Folding rotor arm for a quadcopter, 120,000 a year. Datum: rotor axis, x outward, z above ground.
- Pivot: 6.4 mm post at x −37, free from z 16 to 24.9. Seen from above, the arm folds counter-clockwise by up to 123°.
- Body window: open over the arm's whole swing, to z 25. On the side away from the fold, its edge lies 5.15 mm off the open arm's line.
- A sprung wedge presses the hub from the body's side, 28° off the arm's line when open. A lug, 2.6 mm off that line and 6.6 mm long, stops it below z 16.
- Motor: 8 mm, at x −12.45, top z 36.4. Its carrier has a 5.2 mm tower on the rotor axis and a 1.7 mm screw at x 7, z 25.
- Gear: 21.7 mm across, z 11 to 16.
- Bottom cover: 1.4 mm screws at x −21.3 and 12.9.
- Plugs up to 4.6 × 1.3 mm pass up beside the pivot.
- Lamp: in the beam at x −26.3, 5.4 mm across with its lens, its leads to z 23.4.
- Guard: band 23 × 3.6 mm from z 21.8, 4 mm lug, 3.2 mm ear to z 12.6.
- Propeller blades: above z 43.
- Knock: 15 N down at the rotor.

Gear, motor and leads all go in from below, so the arm is an upside-down tray, injection moulded in ABS. Its walls are 1 mm, but the beam's flanks are 1.6 mm because they carry the knock.

The weakest place in the beam is the lead slot beside the hub, where two flanks of about 2.5 × 6.5 mm remain. There 15 N × 32.6 mm over 34.5 mm³ gives 14 MPa.

The hub is 11.4 mm across and runs 8.8 mm along the post, counting its narrower neck. Two notches in it take the sprung wedge, one for open and one for folded, and a heel beneath meets the lug.

The motor stands higher than the pod's roof, so a slotted cage 12.4 mm across covers it. Four ledges inside keep the motor from climbing out of its carrier.

Band, lug and ear suit the guard. The gap between lug and ear is an undercut, and so is the wall under the band, which stands out by 0.5 mm. One slide from the outer end, as wide as the band, forms both. Eleven ribs fan out over the roof.

The part in CadQuery (millimetres):

```python
"""Arm A. The arm that folds counter-clockwise: front right and rear left."""

from math import atan2, cos, radians, tan
import cadquery as cq

ARM_ANGLE = 28
ARM_LENGTH = 37
FOLD_NOTCH = 131
WALL = 1.0
PLATE = 1.1
DRAFT = 1.0
PLAY = 0.15
SHUT = 3
PILOT = 1.35
BOSS_D = 4.0
SMALL_PILOT = 1.1
SMALL_BOSS_D = 3.4
SEAM = 14.4
STOP_Y, STOP_REACH = 2.6, 6.6  # the face where the open arm's heel meets the lug at the foot of its post
POST_D = 6.4
COLLAR_D = 8.4
SPRING_T = 2.1
SPRING_LENGTH = 10.5
SPRING_FACE = 6.6
DETENT = 1.1
PRELOAD = 0.35
HOLD_RAMP = 55
RELEASE_RAMP = 20
POD_BOTTOM, POD_TOP, POD_BACK, POD_R, POD_TIP = 9.4, 30.2, -19.4, 13.2, 15.5
POD = [(POD_BACK, -7.4, 2.5), (-4.5, -POD_R, 16), (8.2, -POD_R, 12), (POD_TIP, -4.6, 12)]
BEAM_W, BEAM_FLARE, BEAM_BOTTOM, BEAM_TOP, BEAM_CHAMFER, BEAM_BLEND = 10, 11.2, 16, 24.8, 1.3, 1.3
BEAM_WALL, HUB_D, HUB_TOP, WIRE_SLOT = 1.6, 11.4, 22.5, (4.4, 6.2, 5.0)
PLATFORM_D, PLATFORM_TOP, POD_RIBS, POD_RIB_PITCH = 9.4, 32.8, 11, 30
CAGE_D, CAGE_TOP, CAGE_SLOT, CAGE_SILL = 12.4, 39.8, 2.9, 32.6
BAND_Z, BAND_H, BAND_W, BAND_T = 21.8, 3.6, 23, 0.6
EAR_D, EAR_TOP = 3.2, 12.6
COVER_SCREW_X, TIP_SCREW_X, CARRIER_SCREW_X, CARRIER_Z, WING_T = -21.3, 12.9, 7, 23, 2
COVER_BOTTOM = POD_BOTTOM + WALL - PLATE
TIP_SEAT = COVER_BOTTOM + 1.25
MODULE = 0.3
PINION_TEETH = 12
GEAR_TEETH = 71
MOTOR_X = -MODULE * (PINION_TEETH + GEAR_TEETH) / 2
MOTOR_D = 8.0
MOTOR_LENGTH = 20
MOTOR_Z = 16.4
TOWER_D = 5.2


def lean(height, draft=DRAFT):
    return abs(height) * tan(radians(draft))


def about_x(half):
    """A whole outline from its -y half."""
    return [*half, *((x, -y, r) for x, y, r in reversed(half))]


def oblong(x0, x1, y0, y1, r=0):
    return [(x0, y0, r), (x1, y0, r), (x1, y1, r), (x0, y1, r)]


def outline(corners, z, inset=0):
    """The wire through counter-clockwise corners (x, y, radius), set in by inset, at height z."""
    ends, edges = [], []
    points = [cq.Vector(x, y, z) for x, y, _ in corners]
    for k, (_, _, r) in enumerate(corners):
        here = points[k]
        a, b = (here - points[k - 1]).normalized(), (points[(k + 1) % len(points)] - here).normalized()
        turn, inward = atan2(a.cross(b).z, a.dot(b)), cq.Vector(-a.y - b.y, a.x + b.x, 0).normalized()
        here, side = here + inward * (inset / cos(turn / 2)), 1 if turn > 0 else -1
        r = max(r - side * inset, 0.2) if r else 0
        run = r * tan(abs(turn) / 2)
        ends.append((here - a * run, here + inward * (side * r * (1 / cos(turn / 2) - 1)), here + b * run, r))
    for k, (start, middle, end, r) in enumerate(ends):
        edges.append(cq.Edge.makeLine(ends[k - 1][2], start))
        if r:
            edges.append(cq.Edge.makeThreePointArc(start, middle, end))
    return cq.Wire.assembleEdges(edges)


def stack(corners, *levels):
    """A solid through one outline at several levels (z, inset): drafted walls and their chamfers."""
    return cq.Solid.makeLoft([outline(corners, *level) for level in levels], True)


def drafted(corners, z0, z1, inset=0, draft=DRAFT):
    """A prism that narrows from z0 toward z1."""
    return stack(corners, (z0, inset), (z1, inset + lean(z1 - z0, draft)))


def turned(profile, at=(0, 0)):
    """A solid of revolution about z from (radius, z) points."""
    return cq.Workplane("XZ").polyline(profile).close().revolve(360, (0, 0, 0), (0, 1, 0)).translate((*at, 0)).val()


def peg(d, z0, z1, at=(0, 0), draft=DRAFT):
    """A boss or a core pin, d across at z0, that narrows toward z1."""
    return turned([(0, z0), (d / 2, z0), (d / 2 - lean(z1 - z0, draft), z1), (0, z1)], at)


def pilot(z0, z1, at=(0, 0), d=PILOT, draft=0.6):
    """The hole for a thread-forming screw, or without draft for a pressed shaft, with its lead-in at z0."""
    way, taper = 1 if z1 > z0 else -1, lean(z1 - z0, draft) / 2
    return turned([(0, z0), (d / 2 + 0.25, z0), (d / 2 + taper, z0 + way * 0.25), (d / 2 - taper, z1), (0, z1)], at)


def placed(shape, x, angle=0):
    """The shape turned about z, then moved along x."""
    return shape.moved(cq.Location((x, 0, 0), (0, 0, angle)))


def group(*shapes):
    return cq.Workplane("XY").newObject(shapes)


SPRING_END = -2
NOSE_APEX = HUB_D / 2 - DETENT - 0.2  # how near the tip of the body's sprung wedge comes to the pivot's axis, unbent; its rounding and draft take up the 0.2


def wedge(apex, y, radius, far):
    """Three corners of a notch for the sprung wedge: the gentle ramp, its apex, and the steep ramp out to the radius far."""
    return [(-apex + (SPRING_END - y) * tan(radians(RELEASE_RAMP)), SPRING_END, 0), (-apex, y, radius), (-far, y + (far - apex) / tan(radians(HOLD_RAMP)), 0)]


def detent_notch():
    """Its steep ramp lies where the sprung wedge's does once the wedge's spring is bent by PRELOAD; it runs on past the wedge's tip."""
    deeper, swing = 0.3, PRELOAD * (SPRING_FACE + SPRING_T / 2 - NOSE_APEX) / SPRING_LENGTH
    apex, y, far = NOSE_APEX + PRELOAD - deeper, -swing - deeper / tan(radians(HOLD_RAMP)), HUB_D / 2 + 0.5
    _, bottom, steep = wedge(apex, y, 0.3, far)
    return drafted([(-far, y - (far - apex) / tan(radians(RELEASE_RAMP)), 0), bottom, steep], BEAM_BOTTOM, HUB_TOP, draft=-0.6)


def pod(wall=0):
    side = wall + lean(POD_TOP - POD_BOTTOM, 0.6)
    return stack(about_x(POD), (POD_BOTTOM - wall, wall), (POD_TOP - 0.9 - wall * 0.5, side), (POD_TOP - wall, side + 0.9 - wall * 0.4))


def beam(wall=0):
    root, flank = WIRE_SLOT[1] - ARM_LENGTH + wall, wall * BEAM_WALL / WALL
    side = flank + lean(BEAM_TOP - BEAM_BOTTOM)
    flare = [(POD_BACK - 4, -BEAM_W / 2, 0), (POD_BACK, -BEAM_FLARE / 2, 0), (POD_BACK + 4, -BEAM_FLARE / 2, 0)]
    levels = [outline(about_x([(root - inset + lean(z - BEAM_BOTTOM + wall), -BEAM_W / 2, 0), *flare]), z, inset) for z, inset in
              ((BEAM_BOTTOM - wall, flank), (BEAM_TOP - BEAM_CHAMFER - wall * 0.4, side), (BEAM_TOP - wall, side + BEAM_CHAMFER - wall * 0.9))]
    return cq.Solid.makeLoft(levels, True)


def beam_blend():
    """The ramp by which the beam's top rises into the pod."""
    ends = (POD_BACK - 4, BEAM_W, -0.05), (POD_BACK + 0.6, BEAM_FLARE, BEAM_BLEND)
    sections = []
    for x, width, rise in ends:
        foot, crest = width / 2 - BEAM_CHAMFER / 2 - 0.2, width / 2 - BEAM_CHAMFER - 0.3
        points = [(x, -foot, BEAM_TOP - WALL + 0.2), (x, foot, BEAM_TOP - WALL + 0.2), (x, crest, BEAM_TOP + rise), (x, -crest, BEAM_TOP + rise)]
        sections.append(cq.Wire.makePolygon([cq.Vector(*p) for p in points], close=True))
    return cq.Solid.makeLoft(sections, True)


def root_ramp():
    """Carries the beam's flanks down into the hub without a step, under the leads."""
    near, root, half = WIRE_SLOT[0] - ARM_LENGTH, WIRE_SLOT[1] - ARM_LENGTH + 0.3, BEAM_W / 2 - 0.2
    side = [(near - 1, HUB_TOP - 0.1), (root, HUB_TOP - 0.1), (root, BEAM_TOP - BEAM_CHAMFER)]
    return cq.Workplane("XZ", origin=(0, half, 0)).polyline(side).close().extrude(2 * half).val()


def cage(wall=0):
    r = CAGE_D / 2 - wall
    return turned([(0, POD_TOP - 2 * WALL), (r, POD_TOP - 2 * WALL), (r - 0.15, CAGE_TOP - 2.4), (r - 0.6, CAGE_TOP - 0.9 - wall * 0.5), (r - 1.8 + wall * 0.6, CAGE_TOP - wall), (0, CAGE_TOP - wall)], (MOTOR_X, 0))


def platform(wall=0):
    corners = about_x([(MOTOR_X, -PLATFORM_D / 2 + 1, 0), (PLATFORM_D / 2, -PLATFORM_D / 2, PLATFORM_D / 2 - 0.5)])
    return stack(corners, (POD_TOP - 2 * WALL, wall), (PLATFORM_TOP - wall, wall + 0.15))


def pod_rib(angle):
    """One of the ribs that fan out from the shaft to the pod's edge."""
    tip = POD_R - 1.5 + (POD_TIP - POD_R - 0.2) * max(cos(radians(angle)), 0) if abs(angle) < 135 else POD_TIP + 0.5  # the last pair runs past the cage
    ends = (PLATFORM_D / 2 - 1, 0.9, 0.6, PLATFORM_TOP - 0.2), (tip, 0.4, 0.35, POD_TOP + 0.05)
    sections = []
    for x, foot, crest, z in ends:
        points = [(x, -foot, POD_TOP - 0.3), (x, foot, POD_TOP - 0.3), (x, crest, z), (x, -crest, z)]
        sections.append(cq.Wire.makePolygon([cq.Vector(*p) for p in points], close=True))
    return placed(cq.Solid.makeLoft(sections, True), 0, angle)


def cage_slots():
    slot = drafted(oblong(3.3, CAGE_D / 2 + 0.4, -CAGE_SLOT / 2, CAGE_SLOT / 2, 0.8), CAGE_SILL + 0.4, CAGE_TOP + 1, draft=-SHUT)
    return [placed(slot, MOTOR_X, 90 * k) for k in range(4)]


def cover_notch():
    """Where the cover passes through the pod's wall, under the beam."""
    half = BEAM_FLARE / 2 + 0.02
    return drafted(oblong(POD_BACK - 60, POD_BACK + 3, -half, half), BEAM_BOTTOM, POD_BOTTOM - 1, draft=-SHUT)


def motor_ledges():
    """Four ledges under the cage's roof keep the motor in its sleeve."""
    ledge = drafted(oblong(MOTOR_D / 2 - 1.2, CAGE_D / 2, -PLATE / 2, PLATE / 2), CAGE_TOP, MOTOR_Z + MOTOR_LENGTH + 0.25)
    return [placed(ledge, MOTOR_X, 45 + 90 * k).intersect(cage(WALL / 2)) for k in range(4)]


def wire_way():
    """The leads' way out of the beam: a slot from below through its root, under a pit from above in the hub. Together they pass the plugs of motor and lamp straight up."""
    near, root, width = WIRE_SLOT
    slot = drafted(oblong(near - ARM_LENGTH, root + 1.5 - ARM_LENGTH, -width / 2, width / 2), BEAM_BOTTOM - 1, HUB_TOP - 0.5, draft=0.6)
    mouth = drafted(oblong(root + 0.35 - ARM_LENGTH, root + 1.5 - ARM_LENGTH, 0.2 - width / 2, width / 2 - 0.2), HUB_TOP - 1, BEAM_TOP - WALL - 0.1, draft=0.6)
    return [slot, mouth, drafted(oblong(near - 0.05 - ARM_LENGTH, root + 0.7 - ARM_LENGTH, -width / 2 - 0.05, width / 2 + 0.05), BEAM_TOP + 1, HUB_TOP - 0.5)]


pivot, bore = (-ARM_LENGTH, 0), POST_D / 2 + 0.1
band = stack(about_x(POD), (BAND_Z, -BAND_T + 0.2), (BAND_Z + BAND_H, -BAND_T + 0.2)).intersect(
    drafted(oblong(0, 20, -BAND_W / 2, BAND_W / 2), BAND_Z - 1, BAND_Z + BAND_H + 1, draft=0))

arm = (
    cq.Workplane(obj=pod())
    .union(group(beam(), beam_blend(), root_ramp(), cage(), platform()))
    .union(group(drafted(oblong(-ARM_LENGTH, WIRE_SLOT[1] - ARM_LENGTH + 0.5, -BEAM_W / 2, BEAM_W / 2), BEAM_BOTTOM, HUB_TOP)))
    .union(group(peg(HUB_D, BEAM_BOTTOM, HUB_TOP, pivot, 0.6), peg(COLLAR_D + 0.2, HUB_TOP - 0.5, BEAM_TOP, pivot)))
    .union(group(*[pod_rib((k - (POD_RIBS - 1) / 2) * POD_RIB_PITCH) for k in range(POD_RIBS)]))
)

# the band, lug and ear that a propeller guard clips to
ear = about_x([(POD_TIP - 0.8, -EAR_D / 2 - 0.05, 0), (POD_TIP + EAR_D / 2, -EAR_D / 2, EAR_D / 2 - 0.1)])
lug = drafted(oblong(POD_TIP - 0.7, POD_TIP + 1.5, -2, 2), BAND_Z - 0.3, BAND_Z + BAND_H + 0.3, draft=0)
arm = (
    arm.union(group(band, lug, drafted(ear, POD_BOTTOM, EAR_TOP)))
    .cut(group(pod(WALL), beam(WALL), cage(WALL), platform(WALL)))
    .cut(group(*cage_slots(), cover_notch(), *wire_way()))
    .cut(group(peg(TOWER_D + 0.1, POD_TOP, PLATFORM_TOP + 1, draft=0)))
)

# the heel that stops it open, the pivot bore, and the notches that hold it open and folded
heel = [(3.7, STOP_Y + 0.02, 0), (STOP_REACH, STOP_Y + 0.02, 0), (STOP_REACH - 1.2, BEAM_W / 2 - 0.2, 0), (2.6, BEAM_W / 2 - 0.2, 0), (2.6, 3.7, 0)]
arm = (
    arm.union(group(placed(drafted(heel, BEAM_BOTTOM + 0.3, SEAM + PLAY, draft=0.6), -ARM_LENGTH)))
    .cut(group(turned([(0, BEAM_BOTTOM), (bore + 0.3, BEAM_BOTTOM), (bore, BEAM_BOTTOM + 0.3), (bore - lean(BEAM_TOP - BEAM_BOTTOM, 0.6), BEAM_TOP), (0, BEAM_TOP)], pivot)))
    .cut(group(*[placed(detent_notch(), -ARM_LENGTH, ARM_ANGLE - fold) for fold in (0, FOLD_NOTCH)]))
)

# the motor's ledges, the gussets that carry the beam's flanks into the pod, and the screw bosses
gusset = drafted(
    [(POD_BACK + WALL / 2, BEAM_FLARE / 2 - BEAM_WALL - 0.1, 0), (POD_BACK + 2, BEAM_FLARE / 2 - BEAM_WALL, 0), (POD_BACK + 3.2, 8.5, 0), (POD_BACK + WALL / 2, 8.5, 0)],
    POD_TOP - WALL / 2, BEAM_BOTTOM + 0.3, draft=0.6).intersect(pod(WALL / 2))
half = SMALL_BOSS_D / 2
column = about_x([(TIP_SCREW_X - half, -half, half - 0.1), (POD_TIP, -half, 0)])
arm = (
    arm.union(group(*motor_ledges(), gusset, gusset.mirror("XZ")))
    .union(group(peg(SMALL_BOSS_D + 0.2, BEAM_TOP - WALL / 2, BEAM_BOTTOM + WALL, (COVER_SCREW_X, 0)), peg(BOSS_D, POD_TOP - WALL / 2, CARRIER_Z + WING_T, (CARRIER_SCREW_X, 0))))
    .union(group(drafted(column, POD_TOP - WALL / 2, TIP_SEAT + PLATE, draft=0.6).intersect(pod(WALL / 2))))
    .cut(group(
        pilot(BEAM_BOTTOM + WALL, BEAM_TOP - WALL - 1, (COVER_SCREW_X, 0), SMALL_PILOT),
        pilot(CARRIER_Z + WING_T, POD_TOP - WALL + 0.3, (CARRIER_SCREW_X, 0)),
        pilot(TIP_SEAT + PLATE, TIP_SEAT + 8, (TIP_SCREW_X, 0), SMALL_PILOT),
    ))
)

result = arm
```
